A flexible, self-adhesive pad, 2.1 mm thick, needs a throwaway cover over most of its sticky face until a lab user fits it.

- Sticky face, from its centre: ±61.5 mm long, ±40.5 mm wide, with 4.5 mm corner chamfers eased to R1. It is silicone adhesive.
- A separate cover strip protects one end, from +41.55 mm to the short edge. Fingers hold the pad there while this cover is removed, so this cover must come away first and leave the strip in place.
- The user wears gloves and has no tools, but can bend the strip end about 60° away from the covers.
- Peel force: at most 3 N, with all adhesive left on the pad.
- Kept dry at room temperature.
- The pad is cut from flat laminated stock, and no sticky face may lie bare along its edges.

Quantity: 20,000 a year.

Gloved fingers cannot easily pick up the edge of a thin film, so the cover has to offer its own grip. A tab beyond the pad would need a second outline and a second cut. Instead the film ends at +41.45 mm, a razor slit 0.1 mm short of the strip. When the user bends the pad 8 mm short of the slit, the stiff film between should stay straight and stand free.

Polyester film 0.1 mm thick gives that stiffness. A fluorosilicone release coat lets it part from silicone adhesive; I expect about 1 N of peel, to be tested.

Everywhere else the film follows the pad's edge, with its two chamfers, so no sticky face lies bare there. It is 102.95 mm long and 81 mm wide. It is laminated to the stock, slit on the roll and cut by the same steel-rule stroke as the pad, so it needs no die of its own.

CAD program (OpenSCAD, mm):

```openscad
// Release liner. Covers the adhesive up to the slit, and comes off first.

$fn = 96;

LENGTH = 123;
WIDTH = 81;
CHAMFER = 4.5;
RULE_R = 1; // bend of the cutting rule at each end of a chamfer
LINER_T = 0.1; // release-coated film, thrown away at fitting
STRIP = 20; // from a short edge to the liner's slit; this end stays covered while the pad is placed
SLIT_W = 0.1; // razor cut through the liner only
SLIT_X = LENGTH / 2 - STRIP;
LINER_END = SLIT_X - SLIT_W / 2;
thickness = LINER_T;
start = -LENGTH / 2;
end = LINER_END;

module outline() {
    offset(r = RULE_R)
        offset(delta = -RULE_R)
            hull() {
                square([LENGTH, WIDTH - 2 * CHAMFER], center = true);
                square([LENGTH - 2 * CHAMFER, WIDTH], center = true);
            }
}

module layer() {
    linear_extrude(height = thickness)
        intersection() {
            outline();
            translate([(start + end) / 2, 0])
                square([end - start, 2 * WIDTH], center = true);
        }
}

layer();
```
